Two carriages run on the opposite edges of a solar module. This piece joins them at the rear, so that they stay parallel. Measure x from the module's middle and y from the piece's own centre line.

At each end a clamp stands on top of it, centred at x = 264 mm, with four M4 threads facing down at 8 mm either way in x and 9 mm in y. A floor plate hangs below on M4 screws at x = 222 and 272 mm, y = 0; these reach 5 mm up into the piece. The floor's top face is flat against it, so nothing may stand out below.

Room: 6.5 mm of height, 36 mm of width, and x up to 279 mm each way.

If one drive stalls, this piece takes 30 N along the row between the clamps. The housings' overhang adds 1 N m of bending. 200 a year, for outdoor use.

With 6.5 mm of height to use, flat bar is the obvious section: 32 x 6 mm 6061, sawn 557 mm long. That leaves 0.5 mm free at each end.

The stalled drive bends it edgewise, where it is stiff. 30 N over 528 mm between fixed ends gives 7.9 N m at each clamp. On 6 x 32² / 6 = 1024 mm³ that is 8 MPa, or about 11 across the screw holes. The overhang's 1 N m acts flatwise on 192 mm³: 5 MPa, or about 9 across the countersinks.

Eight 4.5 mm holes meet the clamps' threads. They are countersunk to 9.2 mm from below, so the heads lie flush and the floor plate seats flat. Four M4 holes on the centre line take the floor's screws; the 6 mm thickness holds their full 5 mm. All holes are made from the underside, in one set-up.

The part in FreeCAD (millimetres):

```python
"""Tie bar."""

import FreeCAD as App
import Part
from FreeCAD import Vector

SIDES = 1, -1
BAR_T = 6
CROSS_Y = 57
TIE_Y = 201
TIE_WIDTH = 32
CROSS_BASE_X = 372
PLATE_T, INNER_X, OUTER_X = 5, 244, 279
GAP_X = INNER_X + PLATE_T
GAP_MIDDLE = (OUTER_X + GAP_X) / 2
TIE_END = OUTER_X - 0.5
BAR_SCREW_X = 8
BAR_BASE_X = 222
CROSS_SCREW_Y = 13
TIE_SCREW_Y = 9
COUNTERSINK_D = 9.2
CLEAR = {3: 3.4, 4: 4.5, 5: 5.5, 6: 6.6}

BAR_BASE_HOLES = {CROSS_Y: [(x, s * CROSS_SCREW_Y) for x in (BAR_BASE_X, CROSS_BASE_X) for s in SIDES], TIE_Y: [(BAR_BASE_X, 0), (GAP_MIDDLE + BAR_SCREW_X, 0)]}


def clamp_holes(screw_y):
    return [(a * BAR_SCREW_X, b * screw_y) for a in SIDES for b in SIDES]


end = TIE_END
width = TIE_WIDTH
screw_y = TIE_SCREW_Y
base_holes = BAR_BASE_HOLES[TIE_Y]

bar = Part.makeBox(2 * end, width, BAR_T, Vector(-end, -width / 2, 0))

# Clamp screw holes, countersunk 90 degrees from the underside
screw_r = CLEAR[4] / 2
sink_r = COUNTERSINK_D / 2
cutters = []
for s in SIDES:
    for x, y in clamp_holes(screw_y):
        at = Vector(s * GAP_MIDDLE + x, y, 0)
        hole = Part.makeCylinder(screw_r, BAR_T + 1, at)
        sink = Part.makeCone(sink_r, screw_r, sink_r - screw_r, at)
        cutters.append(hole.fuse(sink))

# Base holes
for s in SIDES:
    for x, y in base_holes:
        cutters.append(Part.makeCylinder(2, BAR_T + 2, Vector(s * x, y, -1)))

result = bar.cut(cutters).removeSplitter()
Part.show(result)
```
